Two arms connect a lounger's backrest to a crossbar that rests in toothed rails and holds the backrest up. Each arm turns in a clip under the backrest, 20 mm wide with a bore of 12.8 mm. Take the clip's axis and its inner edge as datum. The crossbar is a 12 mm rod parallel to that axis, 318.6 mm away, to which the arm is welded. When the backrest lies flat the arm folds beneath it, between the rails, whose faces are 28 mm outboard of the clip's inner edge. The arm pushes with 330 N, and the pair must keep itself centred between its clips without collars. It works outdoors, and 10,000 are made a year.

I bend the arm from one piece of 12 mm 304 rod, so that the pivot needs no weld. The long leg stands 30 mm inboard of the clip and ends 312.6 mm from the pivot's axis, where it meets the side of the crossbar. The 330 N then act about 40 mm from the clip's middle: 13 Nm, or 78 MPa.

The bend has a centreline radius of 34 mm and does a second job. Its curve begins 4 mm inside the clip's inner edge, so if the prop drifts sideways the curve runs against the clip and stops it. With an arm on either side, the prop stays centred without collars or pins. The straight end is 19 mm long; it reaches 3 mm past the clip and stays 5 mm short of the rail when folded. One radius and one bend in one plane suit a simple bending tool, and the long straight leg gives the clamp and the welding jig a good hold.

CAD program (CadQuery, mm):

```python
"""Prop arm.

The origin lies on the clip's axis, 30 mm inboard of the clip's inner edge.
X points outboard, and the long leg runs towards -Y.
"""

from math import atan2, cos, tan
import cadquery as cq

WIDTH = 560
OVERHANG = 12
FRAME_H = 335
RAIL_H = 50
RAIL_Z = FRAME_H - RAIL_H / 2
BOARD_W = 60
BOARD_T = 20
BACK_L = 760
BACK_ANGLE = 60
KNUCKLE = 6
SPAN = WIDTH - 2 * BOARD_W
RACK_Y = 505
TIP_Z = 4
NOTCH_Z = -14
PITCH = 65
SLOPE = atan2(TIP_Z - NOTCH_Z, PITCH)
WEDGE = tan(SLOPE) + 1 / cos(SLOPE)  # how high a round of radius 1 lies in a notch
ROD = 12
ARM_X, ARM_R, PIVOT_AT = 190, 34, 285  # the arms' bends centre the prop between its clips
CLIP_W = 20
PIVOT_PLAY = 0.8
PIVOT_R = (ROD + PIVOT_PLAY) / 2
PIVOT_L = SPAN / 2 + CLIP_W + 3 - ARM_X
PIN = cq.Vector(0, BACK_L - OVERHANG + KNUCKLE / 2, FRAME_H + BOARD_T - KNUCKLE / 2)
BACK = (
    cq.Location(PIN)
    * cq.Location((0, 0, 0), (1, 0, 0), -BACK_ANGLE)
    * cq.Location((0, 0, 0), (0, 0, 1), 180)
    * cq.Location((0, KNUCKLE / 2, KNUCKLE / 2))
)
PIVOT = cq.Vector((BACK * cq.Location((0, PIVOT_AT, -BOARD_T - PIVOT_R))).toTuple()[0])
BAR = cq.Vector(0, RACK_Y - PITCH + ROD / 2, RAIL_Z + NOTCH_Z + ROD / 2 * WEDGE)
PROP_L = (PIVOT - BAR).Length

path = (
    cq.Workplane("XY")
    .moveTo(PIVOT_L, 0)
    .lineTo(ARM_R, 0)
    .tangentArcPoint((0, -ARM_R), relative=False)
    .lineTo(0, ROD / 2 - PROP_L)
)
arm = cq.Workplane("YZ").workplane(offset=PIVOT_L).circle(ROD / 2).sweep(path)

result = arm
```
